In a drone motor's rotor, this ring holds fourteen magnets and closes the magnetic path behind them. The magnets are glued inside it on an outer diameter of 45.54 mm; each is 15 mm long, 7.8 mm wide at its face and puts about 1.1 T into the air gap. An aluminium cap enters the ring's upper end with a spigot 45.68 mm in diameter and 3 mm high, directly above the magnets, and is driven by it through a press fit. The rotor spins at 7,500 rpm in open, dusty air. Mass at the end of the drone's arm should be low, and 4,000 rings are made a year.

The wall has to be thick enough for the flux and no thicker. Half of each magnet's flux turns along the ring: 3.9 x 15 mm at 1.1 T. Spread over a wall of 2 mm and a height of 21 mm, that makes about 1.5 T, which mild steel carries before it saturates near 1.7 T. A 1.5 mm wall would need 2.0 T.

The height is the magnets' 15 mm, 3 mm above them for the cap's spigot and 3 mm below. Aluminium would be lighter but wouldn't carry the flux at all.

I turn and bore the ring from S235 tube in one chucking, so bore and outside run true, then part it off. The bore is 45.6 mm: a 0.08 mm press on the spigot and 0.03 mm for glue behind each magnet. A 0.3 mm chamfer inside the upper end leads the spigot in. The outside, 49.6 mm, is painted against rust; the bore stays bare for the fit and the glue. Once the magnets are glued in, the steel still open below and between them gets a thin coat of epoxy varnish, or rust would creep under the glue.

CAD program (CadQuery, mm):

```python
"""Flux ring."""

import cadquery as cq

BELL_D = 49.6
RING_WALL = 2  # it carries the magnets' flux under 1.7 T
RING_BORE = BELL_D - 2 * RING_WALL
RING_H = 21
LEAD_IN = 0.3

ring = (
    cq.Workplane("XY")
    .circle(BELL_D / 2)
    .circle(RING_BORE / 2)
    .extrude(RING_H)
    .faces(">Z")
    .edges(cq.selectors.RadiusNthSelector(0))
    .chamfer(LEAD_IN)
)

result = ring
```
